A chiller's open bath needs a cover that lies loose and lifts off with one hand. The liquid is water or glycol at -20 to +20 °C, the room up to 30 °C.

Datum: centre of the mouth, on the upper face of the steel frame round it.

- Frame: 168 × 169 mm outside. The mouth is 138 mm wide and 139 mm long, with corners R35 in front and R8 behind. Two lips narrow its length to 135 mm.
- Handle: an arch with two feet, each 4.5 × 16 mm, centred at x ±38.75. Screws of 2.2 × 9.5 mm come from below and should enter the feet by 7 mm.

The lid must not slide off when pushed, and it should be plain which way round it goes. Drips from its underside belong in the bath. It carries only its own weight, under 1 N. Cleaning is with mild detergent and 70 % ethanol. Annual quantity: 2,000.

Polypropylene bears glycol, detergent and ethanol, and moulding gives rib, roof and recessed mark in one piece.

The lid is 152 × 153 mm, so it rests on the frame 7 mm beyond the mouth on each side. A rib underneath reaches 5 mm into the mouth. It has about 0.6 mm of play to the lips in front and behind and 2.6 mm at the sides, so a push can't slide the lid off. Drips that reach the rib fall inside the mouth.

The rib follows the mouth's wide front and tight rear corners. Turned round, its tight corners would strike the R35 curves, so the lid goes in one way only. An arrow sunk 0.4 mm into the top shows which.

The roof is 2.5 mm thick and rises 3 mm to a flat of 90 × 26 mm for the handle. Through 2.5 mm a 9.5 mm screw leaves the 7 mm asked for. The screw holes are 2.5 mm. The sides have 2 to 3° of draft, the thinner rib 0.6°.

The part in CadQuery (millimetres):

```python
"""Lid."""

import math

import cadquery as cq

BOTH = (-1, 1)
LID = (152, 153, 42, 11)
LID_EDGE, LID_CROWN, LID_WALL = 6, 9, 2.5
HANDLE_L = 82
HANDLE_W = 16
HANDLE_T = 4.5
HANDLE_FEET = [(s * (HANDLE_L - HANDLE_T) / 2, 0) for s in BOTH]


def d_shape(width, length, front, rear, inset=0):
    """The outline of lid and mouth: wide corners in front, tight ones behind."""
    return (
        cq.Sketch()
        .rect(width - 2 * inset, length - 2 * inset)
        .vertices(">Y")
        .fillet(rear - inset)
        .reset()
        .vertices("<Y")
        .fillet(front - inset)
        .reset()
    )


def drafted(outline, height, taper=1):
    """An outline on the XY plane, drawn up to height with draft."""
    return cq.Workplane("XY").placeSketch(outline).extrude(height, taper=taper)


def lofted(lower, z0, upper, z1):
    """Straight walls from one outline at z0 to another at z1."""
    return (
        cq.Workplane("XY")
        .placeSketch(
            lower.moved(cq.Location(cq.Vector(0, 0, z0))),
            upper.moved(cq.Location(cq.Vector(0, 0, z1))),
        )
        .loft(ruled=True)
    )


def crown(drop):
    """The lid's low roof, lowered by drop."""
    return lofted(
        d_shape(*LID, 2.8),
        LID_EDGE - drop,
        d_shape(HANDLE_L + 8, HANDLE_W + 10, 8, 4),
        LID_CROWN - drop,
    )


def rib_side(inset, taper):
    """The body within one side of the rib, with 3 mm rear corners at its top."""
    width, length, front, _ = LID
    rear = inset + 3
    draft = 10 * math.tan(math.radians(taper))
    return lofted(
        d_shape(width, length, front, rear, inset + draft),
        -5,
        d_shape(width, length, front, rear, inset),
        5,
    )


lid = (
    drafted(d_shape(*LID), LID_EDGE, 3)
    .faces(">Z")
    .edges()
    .fillet(2)
    .union(crown(0))
    .cut(drafted(d_shape(*LID, LID_WALL), LID_EDGE - LID_WALL, 2))
    .cut(crown(LID_WALL))
)

# this rib enters the mouth
lid = lid.union(rib_side(9.6, 0.6).cut(rib_side(11.4, -0.6)))

# an arrow shows which way round it lies
arrow = (
    cq.Workplane("XY", origin=(0, 0, LID_EDGE))
    .polyline([(-10, -55), (10, -55), (0, -36)])
    .close()
    .extrude(LID_CROWN)
    .cut(crown(0.4))
)
lid = lid.cut(arrow)

screw_holes = (
    cq.Workplane("XY").pushPoints(HANDLE_FEET).circle(2.5 / 2).extrude(LID_CROWN)
)
lid = lid.cut(screw_holes)

result = lid
```
